Three drawers are locked together by one sliding piece, which carries a hook for each. Datum: the lock rod's axis at the face of a fixed guide; y forward, z up, piece lifted.

- An eccentric on the 6 mm rod, 30 mm in diameter with 5 mm of throw, turns at y = 8 to 11. It lifts the piece by 10 mm; the piece must sink by its own weight.
- Three fixed bushes, 8 mm in diameter with 16 mm heads, guide it at x = 12, z = -117.5, -245.5 and -373.5. They leave 2.5 mm under their heads.
- Hooks 2 mm thick turn in the plane x = 26.25, on bushes held by 4 mm rivets at y = 11, z = -133.5, -261.5 and -389.5.
- One hook may pull forward with 300 N.
- Room when lifted: z = -401 to 24, and y up to 21.
- Dry rooms.
- 1,000 a year.

The piece has to slide on one face, carry hooks on another and rest on the eccentric, so it is a folded strip: 2 mm DC01, laser-cut, two bends, zinc-plated. Zinc is thin enough to keep the sliding fits.

The web is 49 mm wide and lies on the guide. At 2 mm it leaves 0.5 mm under the bush heads. Its three slots are 9 x 21 mm; an 8 mm bush then has 13 mm of travel for the 10 mm needed. A further slot, 7.5 mm wide, clears the rod.

One edge is folded forward 18 mm as a flange for the three hook pivots, with 4.1 mm holes. It also stiffens the bar against a pull. The top is folded into a ledge whose underside is 20 mm above the rod: 15 mm of radius plus 5 mm of throw. The bar weighs about 0.42 kg, so 4 N pull it down.

CAD program (CadQuery, mm):

```python
"""Locking bar. y counts from the bar's back, which runs 0.25 in front of the guide's face."""

import cadquery as cq

BOX_H = 455
THIN = 1
PLATE = 2
COAT = 0.2  # RIVET_HOLE allows this for powder; the bar is zinc-plated and goes without
FLOOR_H = 18
HEADER_H = 49
ROOF_Z = BOX_H - THIN
OPEN_H = ROOF_Z - HEADER_H - FLOOR_H
RIVET_HOLE = 4.3
DRAWERS = 3
GAP = 3
DRAWER_RISE = 10
PITCH = (OPEN_H - GAP) / DRAWERS
DRAWER_Z = FLOOR_H + GAP + DRAWER_RISE
GUIDE_DEEP = 15
ECCENTRIC_D = 30
THROW = 5
BAR_W, BAR_FLANGE, BAR_RIM, LEDGE, PLAY = 48, 18, 8, 16, 0.25
HOOK_AT, HOOK_SINK = 11, 2  # the pivot: from the guide's face, and, with the bar down, under the top of the drawer's bottom sheet, which the hook catches, so that a pull draws the hook in
BUSH_X = 12
BUSH_Z = 56
BAR_SLOT_W, BAR_SLOT_L, ROD_SLOT_W = 9, 21, 7.5
LOCK_Z, GUIDE_Y = ROOF_Z - HEADER_H / 2, THIN + GUIDE_DEEP
BAR_Y = GUIDE_Y + PLAY
LIFT = 2 * THROW
HOOK_Y = GUIDE_Y + HOOK_AT
HOOK_Z = DRAWER_Z + THIN - HOOK_SINK + LIFT

m, x, ledge = PLATE / 2, BAR_W / 2, THROW + ECCENTRIC_D / 2
slot_z, top = BUSH_Z + THROW - LOCK_Z, ledge - PLATE

# lifted, with the rod at the origin
bar = (
    cq.Workplane("XY", origin=(0, 0, top))
    .polyline([(-x, 0), (x + m, 0), (x + m, BAR_FLANGE), (x - m, BAR_FLANGE), (x - m, PLATE), (-x, PLATE)])
    .close()
    .extrude(HOOK_Z - BAR_RIM - LOCK_Z - top)
    .edges("|Z")
    .edges(cq.selectors.NearestToPointSelector((x - m, PLATE, 0)))
    .fillet(PLATE)
    .edges("|Z and >X and <Y")
    .fillet(2 * PLATE)
)

# the hooks' pivots
pivots = (
    cq.Workplane("YZ")
    .center(HOOK_Y - BAR_Y, HOOK_Z + PITCH - LOCK_Z)
    .rarray(PITCH, PITCH, 1, DRAWERS)
    .circle((RIVET_HOLE - COAT) / 2)
    .extrude(BAR_W)
)

# the ledge that lies on the eccentric
rest = (
    cq.Workplane("YZ", origin=(-x, 0, 0))
    .polyline([(0, 0), (0, ledge + PLATE), (LEDGE, ledge + PLATE), (LEDGE, ledge), (PLATE, ledge), (PLATE, 0)])
    .close()
    .extrude(BAR_W - 1.5 * PLATE)
    .edges("|X")
    .edges(cq.selectors.NearestToPointSelector((0, PLATE, ledge)))
    .fillet(PLATE)
    .edges("|X and <Y and >Z")
    .fillet(2 * PLATE)
)

rod_slot = (
    cq.Workplane("XZ")
    .center(0, THROW)
    .slot2D(LIFT + ROD_SLOT_W, ROD_SLOT_W, 90)
    .extrude(-PLATE)
)
bush_slots = (
    cq.Workplane("XZ")
    .center(BUSH_X, slot_z + PITCH)
    .rarray(PITCH, PITCH, 1, DRAWERS)
    .slot2D(BAR_SLOT_L, BAR_SLOT_W, 90)
    .extrude(-PLATE)
)

result = bar.cut(pivots).union(rest).cut(rod_slot).cut(bush_slots)
```
